- Job: holds one corner of a spraying drone's plastic canopy to the deck plate beneath it.
- Datum: the line where the plane of the plate's top meets the canopy's inner face.
- Plate: level, with an M3 tapped hole 16 mm inboard of the datum. Its edge stops 3 mm short of the canopy.
- Canopy: 2.4 mm thick, leaning inboard by 1.5° as it rises. It has a 3.4 mm hole 10 mm up the wall, square to it, for an M3 × 8 button-head screw from outside.
- The canopy goes on last, so nobody can reach inside to hold anything.
- Height free under the canopy's roof: 18 mm.
- Load: a quarter of a 0.4 kg canopy at 3.9 g (full thrust with the tank empty), under 4 N.
- Damp air with traces of pesticide.
- 4,000 a year.

A load under 4 N asks for very little metal, so the wall's lean and the blind screw settle the shape. I use an angle of 2 mm aluminium 5052-H32, laser-cut and bent, since this alloy bends without cracking. The upright is bent 1.5° past square to lie flat on the canopy.

The foot is 22 mm long, which leaves 4.3 mm of metal behind its 3.4 mm screw hole. The upright is 15 mm high and stays under the roof.

The canopy's screw needs a thread that can't turn or drop. Two millimetres of soft sheet would give M3 only four turns, so the upright has a 4.2 mm hole for a self-clinching nut. At 14 mm wide, the bracket keeps 4.9 mm of metal on each side of that hole. The bend is 2 mm inside, and its curve ends below the nut's rim.

CAD program (CadQuery, mm):

```python
"""Shell bracket."""

from math import cos, radians, sin, tan
import cadquery as cq

SHELL_DRAFT = 1.5
BRACKET_W = 14
BRACKET_FOOT = 22
BRACKET_H = 15
BRACKET_T = 2
BRACKET_BOLT, BRACKET_SCREW = 16, 10  # from the corner
CLINCH_D = 4.2  # hole for an M3 self-clinching nut

LEAN_S, LEAN_C = sin(radians(SHELL_DRAFT)), cos(radians(SHELL_DRAFT))
BRACKET_FACE = cq.Plane(
    origin=(-BRACKET_SCREW * LEAN_S, 0, BRACKET_SCREW * LEAN_C),
    xDir=(0, 1, 0),
    normal=(LEAN_C, 0, LEAN_S),
)


def bent_angle(foot, height, width, lean=0, t=BRACKET_T):
    """A bracket with its outer corner at the origin, its foot toward -x and its upright leaning over the foot."""
    s, c = sin(radians(lean)), cos(radians(lean))
    inner = (-t * tan(radians(45 + lean / 2)), t)
    return (
        cq.Workplane("XZ")
        .polyline([(-foot, 0), (0, 0), (-height * s, height * c), (-height * s - t * c, height * c - t * s), inner, (-foot, t)])
        .close()
        .extrude(width / 2, both=True)
        .edges("|Y")
        .edges(cq.selectors.NearestToPointSelector((0, 0, 0)))
        .fillet(2 * t)
        .edges("|Y")
        .edges(cq.selectors.NearestToPointSelector((inner[0], 0, inner[1])))
        .fillet(t)
    )


bolt_hole = cq.Workplane("XY", origin=(-BRACKET_BOLT, 0, 0)).circle(3.4 / 2).extrude(3)
clinch_hole = cq.Workplane(BRACKET_FACE).circle(CLINCH_D / 2).extrude(-3)

result = bent_angle(BRACKET_FOOT, BRACKET_H, BRACKET_W, SHELL_DRAFT).cut(bolt_hole).cut(clinch_hole)
```
